A tracked carrier has a front track wheel held in a fork beside its main beam. This piece carries the rear of that fork out from the beam. Measure outward from the beam's outer face, and up and forward from the piece's own axis.
- The beam's side is flat and 40 mm high, with edges rounded by 5 mm, centred on the axis.
- The fork's two upright plates lie 72 to 78 and 172 to 178 mm out. Each has a step that sits on a top face 20 mm above the axis, and bears on a front face 20 mm ahead of it.
- Worst load, at the wheel's centre 125 mm out, 196 mm ahead and 40 mm up: 2.2 kN upward with 2.5 kN rearward. Don't count on other supports.
- The track's edge is 200 mm out. The slackened wheel comes to 21 mm ahead of the axis.
- Mud and water; 600 a year.

The fork's steps ask for a 40 mm square, and the load bends and twists at once, so a closed square tube suits better than an angle or channel. It is S235, sawn square at both ends and welded.

At the beam the two forces bend the tube by 275 and 312 N m, and twist it by 2.2 x 196 + 2.5 x 40 = 531 N m. A 3 mm wall gives about 115 MPa of bending and 65 MPa of shear, 161 MPa combined, against a yield of 235. A 2 mm wall would reach about 226 MPa and leave nothing for shock.

The length is 185 mm. That passes the outer plate by 7 mm, which leaves a ledge for its weld, and stays 15 mm inside the track's edge. No hole is needed, as the outer end stays open during welding and takes a push-in plug afterwards.

CAD program (build123d, mm):

```python
"""Outrigger. It lies along x with its middle at the origin, so the beam's outer face is at x = -92.5; z is up."""

from build123d import *

TUBE = 40
BEAM_WALL, BEAM_CORNER = 3, 5
VENT_D = 5
OUTRIGGER_L = 185


def tube_section(size, wall, corner, plane=Plane.YZ):
    with BuildSketch(plane) as sketch:
        RectangleRounded(size, size, corner)
        RectangleRounded(size - 2 * wall, size - 2 * wall, corner - wall, mode=Mode.SUBTRACT)
    return sketch.sketch


length = OUTRIGGER_L
wall = BEAM_WALL
corner = BEAM_CORNER
holes = ()
d = VENT_D
through = False

with BuildPart() as tube:
    extrude(tube_section(TUBE, wall, corner), amount=length / 2, both=True)
    for x in holes:
        with Locations((x, -TUBE / 2, 0)):
            Cylinder(d / 2, 3 * TUBE if through else 4 * wall, rotation=(90, 0, 0), mode=Mode.SUBTRACT)

result = tube.part
```
